A hand lever locks the sliding wall of a board rack. It turns on a 3 mm cross pin through a 6 mm draw bolt, and pulls the bolt up against springs by pressing on a plastic foot.

Sizes are from the pin's axis, with the lever closed and upright:

- The foot's top is 9 mm below. Opening must lower the pin by 1 mm. The lever must stay closed by itself.
- The springs pull 320 N when closed and about 450 N at a further 0.24 mm.
- Closed, the lever rests against the wall, 6.3 mm behind, from 8.4 mm above the pin upward.
- Opened by 90 degrees, away from the wall, it must stop on a steel plate. The plate is then 14 mm below the pin, and the foot's edge 5 mm out.
- An upright stands 10 mm to one side of the lever's middle.
- Hand force under 50 N. Runs dry. 24,000 a year.

A cam of 7 mm radius, its centre 2 mm below the pin and 1 mm forward, does the pulling. Open, the pin stands 7 + 1 = 8 mm over the foot. At dead centre it is 9.24 mm, and closed it settles at 9 mm on a flat. To open, the cam must first squeeze the springs again, so it stays shut.

Acetal slides dry on the foot. The flat spreads 320 N over about 31 mm², some 10 MPa. The lever is 16 mm wide, with a 6.2 mm fork for the bolt, and reaches 49.5 mm above the pin for leverage. I estimate 30 N at the tip.

A nose 14 mm in front of the pin lands on the plate at 90 degrees, just outside the foot's edge. The mould parts in the lever's middle plane and opens along the pin hole. One slide forms the fork and hollows the back, leaving 2.5 mm walls, but only about 1.3 mm at the thinnest, in front of the small hollow in the tip.

The part in CadQuery (millimetres):

```python
"""Lever. Closed, about its pin. Its back stops on the wall; opened, its nose stops on the plate."""

import math

import cadquery as cq

CORE_DRAFT = 0.6
TAB_Y = 8.7
FOOT_H = 6
LEVER_W = 16
LEVER_T = 2.5
FORK_W = 6.2
FORK_H = 8
LEVER_FACE, NOSE_Z, HEEL_Z, TIP_Y, TIP_Z, TIP_R = 9, 5.5, 20, 9.3, 46.5, 3
CAM_R, CAM = 7, (1, -2)  # radius and centre: the cam closes past dead centre onto a flat
PIN_D = 3
BOLT_Y = 15
PIN_Z = FOOT_H + CAM_R - CAM[1]
LIFT = -CAM[1] - CAM[0]
NOSE_Y = PIN_Z - LIFT


def along(p, q, z):
    """The point at height z on the line through p and q."""
    return (p[0] + (q[0] - p[0]) * (z - p[1]) / (q[1] - p[1]), z)


def drafted(points, rounds=()):
    """Half the lever's width of a side profile, with draft; rounds are pairs of corner and radius."""
    sketch = cq.Sketch().polygon([*points, points[0]])
    for corner, radius in rounds:
        nearest = cq.selectors.NearestToPointSelector((corner[0], corner[1], 0))
        sketch = sketch.vertices(nearest).fillet(radius).reset()
    return cq.Workplane("YZ").placeSketch(sketch).extrude(LEVER_W / 2, taper=CORE_DRAFT)


def lever_cores():
    """The lever's fork, and the hollows in its back."""
    cores = cq.Workplane("XY")
    for floor, half, low, high in ((NOSE_Y + 1, FORK_W / 2, -2 * CAM_R, FORK_H),
                                   (LEVER_FACE - LEVER_T, LEVER_W / 2 - LEVER_T, FORK_H + LEVER_T, HEEL_Z - 4),
                                   (LEVER_FACE - LEVER_T, LEVER_W / 2 - LEVER_T, HEEL_Z - 1.5, TIP_Z - 4),
                                   (TIP_Y + 1, LEVER_W / 2 - LEVER_T, TIP_Z - 1.5, TIP_Z + 1)):
        depth = floor + 2 * CAM_R
        spread = depth * math.tan(math.radians(CORE_DRAFT))
        core = (
            cq.Workplane("ZX", origin=(0, -2 * CAM_R, 0))
            .center((low + high) / 2, 0)
            .rect(high - low + 2 * spread, 2 * (half + spread))
            .extrude(depth, taper=CORE_DRAFT)
        )
        cores = cores.add(core)
    return cores.vals()


back, flat = TAB_Y - BOLT_Y, CAM[1] - CAM_R
inner, outer = (TIP_Y - TIP_R, TIP_Z), (TIP_Y + TIP_R, TIP_Z)
cam_end = (CAM[0] + CAM_R * math.cos(math.radians(50)), CAM[1] + CAM_R * math.sin(math.radians(50)))
throat = (6, NOSE_Z)
waist, heel = (4.5, 39), (back, HEEL_Z)
chin, brow = (LEVER_FACE, 12), (LEVER_FACE, 38)

# The cam and its flat
foot = (
    cq.Workplane("YZ")
    .moveTo(back, CAM[1] + CAM_R)
    .lineTo(back, flat + 4)
    .tangentArcPoint((back + 4, flat), relative=False)
    .lineTo(CAM[0], flat)
    .threePointArc((CAM[0] + CAM_R, CAM[1]), (CAM[0], CAM[1] + CAM_R))
    .close()
    .extrude(LEVER_W / 2, taper=CORE_DRAFT)
)

# The back, from the cam up into the tip
shank = drafted(
    [
        (back, 0),
        along(cam_end, throat, 0),
        along(cam_end, throat, 12),
        (TIP_Y, TIP_Z + 0.7),
        along(waist, inner, TIP_Z + 0.7),
        waist,
        heel,
    ],
    [(waist, 5), (heel, 5)],
)

# The nose and the face
nose = drafted(
    [
        (3, NOSE_Z),
        (NOSE_Y, NOSE_Z),
        (NOSE_Y, 7.5),
        chin,
        brow,
        along(brow, outer, TIP_Z - 1),
        (7.5, TIP_Z - 1),
    ],
    [((NOSE_Y, NOSE_Z), 1), ((NOSE_Y, 7.5), 1), (chin, 5), (brow, 5)],
)

# The round tip, cut off by the face
tip = (
    cq.Workplane(cq.Plane(origin=(0, TIP_Y, TIP_Z), xDir=(0, 0, -1), normal=(1, 0, 0)))
    .circle(TIP_R)
    .extrude(LEVER_W / 2, taper=CORE_DRAFT)
    .intersect(drafted([(0, brow[1]), brow, along(brow, outer, TIP_Z + 5), (0, TIP_Z + 5)]))
)

lever = shank.union(foot).union(nose).union(tip).mirror("YZ", union=True)
for core in lever_cores():
    lever = lever.cut(cq.Workplane(obj=core))
lever = lever.cut(cq.Workplane("YZ").circle(PIN_D / 2).extrude(LEVER_W, both=True))

result = lever
```
